The hinge of a leg brace lies beside the outside of the wearer's knee. Something soft is needed between its hard cover and the clothed leg.

- The cover's inner face is a flat disc, 83 mm across before its edge rounds off.
- When standing, the leg is about 5 mm from this face at its middle and 2.5 mm at its lower edge. It leans on it lightly in walking.
- Three M3 cap screws, with heads 5.5 mm across, sit in 6.2 mm wells on a radius of 24 mm, 120° apart. A fitter must reach them without taking the piece off.
- It meets sweat and daily rubbing, and must not catch on the garment.
- 40 pieces a year.

The piece only has to spread light pressure over a flat face, so a disc of foam bonded to the cover is enough. It is cut from 4 mm sheet. That leaves about 1 mm to the standing leg at the middle, and the lower edge is pressed in by about 1.5 mm: the knee is hardly pushed inward, but meets foam as soon as it leans over.

The disc is 80 mm across. That keeps its rim 1.5 mm inside the flat, so the bond reaches right to the edge and nothing overhangs the rounding to peel off.

Three 6.2 mm holes on the 24 mm radius continue the cover's screw wells, and a key passes straight through. The pad is alike on both faces, so it fits the left and the right knee.

The model, in OpenSCAD:

```openscad
// Knee pad.

$fn = 96;

SCREW_WELL_D = 6.2;
KNEE_SCREW_R = 24;
KNEE_PAD_D = 80;
KNEE_PAD_T = 4;

module knee_screws() {
    for (angle = [0, 120, 240])
        rotate(angle)
            translate([KNEE_SCREW_R, 0])
                children();
}

module pad() {
    linear_extrude(height = KNEE_PAD_T, center = true)
        difference() {
            circle(d = KNEE_PAD_D, $fn = 192);
            knee_screws()
                circle(d = SCREW_WELL_D);
        }
}

pad();
```
